Twelve of these per robot press the rubber tracks to the ground, so we need 720 a year.

Each turns on a fixed 10 mm stainless pin between two rails 25 mm apart. The rails' lower edges are 22.5 mm below the pin's centre, and the track must run at least 3 mm below them. The next wheel's pin is 74 mm away.

The wheel rolls on a flat rubber rib 25 mm wide. Along the rib's middle stands a ridge 8 mm wide and 5 mm high, which has to guide the track sideways.

The track moves at 1 m/s. Normally a wheel carries 75 N, but on a stone one may take half the robot, 450 N. Mud, grit and water get everywhere, and nobody will grease it.

With no grease and plenty of grit, I leave out a rolling bearing and let the wheel itself run on the pin. Acetal slides well on stainless steel and does not rust or swell much in water. At 450 N the bore sees 450 / (10 × 24) = 1.9 MPa, which is low for acetal.

The diameter is 52 mm, which puts the track 3.5 mm below the rails. The width is 24 mm, for 1 mm of side play between them. The bore is 10.2 mm.

A groove 9.5 mm wide and 5.5 mm deep takes the ridge with 0.75 mm on each side and 0.5 mm below it, so the load stays on the flat rib. Its edges are chamfered 0.8 mm to lead the ridge back in. The whole shape is round, so each wheel is turned and parted off a bar.

CAD program (build123d, mm):

```python
"""Road wheel."""

from build123d import *

RIB = -5.5
HORN = -10.5
HORN_GROOVE_W = 9.5
ROAD_R = 26
ROAD_W = 24


def half_section(*corners, axis=None):
    """The half section of a round shape from corners (diameter, z) or (diameter, z, chamfer)."""
    spots = [Vector(c[0] / 2, c[1]) for c in corners]
    points = []
    for k, (spot, corner) in enumerate(zip(spots, corners)):
        beside = (spots[k - 1], spots[(k + 1) % len(spots)])
        points += [spot + (other - spot).normalized() * corner[2] for other in beside] if len(corner) > 2 else [spot]
    return (axis or Location()) * Plane.XZ.location * Face(Wire.make_polygon(points))


def turn(*corners, axis=None, mode=Mode.ADD):
    """Revolves a half section about z, or about the z of axis."""
    revolve(half_section(*corners, axis=axis), Axis.Z.located(axis or Location()), mode=mode)


def horn_groove(d, middle):
    """The corners of the groove for the track's ridge, in a rim of diameter d."""
    floor, half = d + 2 * (HORN - RIB) - 1, HORN_GROOVE_W / 2
    return (d, middle - half, 0.8), (floor, middle - half), (floor, middle + half), (d, middle + half, 0.8)


d = 2 * ROAD_R
with BuildPart() as wheel:
    turn((10.2, 0), (d, 0, 1), *horn_groove(d, ROAD_W / 2), (d, ROAD_W, 1), (10.2, ROAD_W, 0.3))

result = wheel.part
```
